Each flap on our drone has a servo lying inside the wing on its lower skin. I want a seat for it that lets us change the servo from below. Four per aircraft, 240 a year.

Datum: the middle of the servo's output face; X along the output, Z up into the wing.

- Servo: 34 (X, from 0 back to -34) × 30 × 12 mm. Four lugs, 6 × 6 × 1.5 mm, lie flush with its lower face at X -6 and -28, Y ±18. Its lead leaves the back at Y 9 or -9, Z 1.
- The arm points down, turns in front of the output and needs 7 mm there. It reaches out through a slot of 6 × 23 mm in the cover, centred at X 3.6.
- Skin: 0.5 mm, with an opening of 53 × 45 mm centred at X -14. A 1 mm cover of 52 × 44 mm closes it.
- Above the skin there is at least 16 mm of room.

At stall the servo gives 1.5 N m, or 75 N at its 20 mm arm. Rain may reach the cover and come in through its slot; the servo is sealed.

The skin is too thin to take a screw, so the frame brings its own threads and spreads the load by glue. A flange of 60 × 52 mm laps the opening by 3.5 mm all round and is bonded inside the skin; the cover lies on it from outside.

I sinter it in PA12, which gives the pocket, bosses and thin walls in one piece. The pocket has 0.2 mm of play round the servo and walls of 1.3 to 1.5 mm. Two openings at the back let the lead out on either side, so one frame serves port and starboard.

Four 7 mm bosses have seats 1.5 mm deep for the lugs. The lugs touch before the case reaches the roof, so the same four 2.2 mm tapping screws clamp cover and servo together. At stall the torque puts only about 1.5 / 0.036 / 2 = 21 N on each. The frame stands 13.5 mm high, inside the 16 mm on offer.

The model, in CadQuery:

```python
"""Servo frame. Bonded to a skin; four screws clamp the cover and the servo's lugs on it."""

import cadquery as cq

WALL, THIN_WALL = 1.5, 1.2  # sintered nylon
PLAY = 0.2  # round the servo and its lugs
PILOT_SMALL = 1.8
SERVO, SERVO_ROOM = (34, 30, 12), 7
SERVO_SCREWS, SERVO_LUG, SERVO_LEAD_Y = [(x, y) for x in (-6, -28) for y in (18, -18)], (6, 1.5), 9
SERVO_COVER_X = -14
SERVO_FLANGE = (60, 52, 1.5)


def servo_pocket():
    """The room for a servo, its arm, its lead, its lugs and their screws, in the servo's frame. The lugs seat before the case does."""
    length, width, thick = SERVO
    top = cq.Workplane("XY", origin=(0, 0, thick / 2 + PLAY))
    case = top.center(-length / 2, 0).rect(length + 2 * PLAY, width + 2 * PLAY).extrude(-(thick + 3))
    arm = top.center(SERVO_ROOM / 2, 0).rect(SERVO_ROOM, width - 6).extrude(-(thick + 3))
    leads = (
        cq.Workplane("XY", origin=(0, 0, 1))
        .pushPoints([(-length - 10, side * SERVO_LEAD_Y) for side in (1, -1)])
        .box(22, 5, 8)
    )
    seats = cq.Workplane("XY", origin=(0, 0, SERVO_LUG[1] - thick / 2)).pushPoints(SERVO_SCREWS)
    lugs = seats.rect(SERVO_LUG[0] + 2 * PLAY, SERVO_LUG[0] + 2 * PLAY).extrude(-4)
    pilots = seats.circle(PILOT_SMALL / 2).extrude(8.5, combine=False)
    return case.union(arm).union(leads).union(lugs).union(pilots)


length, width, thick = SERVO
flange = (
    cq.Workplane("XY", origin=(SERVO_COVER_X, 0, -thick / 2))
    .rect(*SERVO_FLANGE[:2])
    .extrude(SERVO_FLANGE[2] + THIN_WALL)
    .edges("|Z")
    .fillet(6)
)
walls = (
    cq.Workplane("XY", origin=((SERVO_ROOM - length) / 2, 0, -thick / 2))
    .rect(length + SERVO_ROOM + 2 * WALL, width + 2 * WALL)
    .extrude(thick + WALL)
    .edges("|Z")
    .fillet(2)
)
bosses = (
    cq.Workplane("XY", origin=(0, 0, -thick / 2))
    .pushPoints(SERVO_SCREWS)
    .circle(3.5)
    .extrude(thick + WALL)
)
frame = flange.union(walls).union(bosses).cut(servo_pocket())

result = frame
```
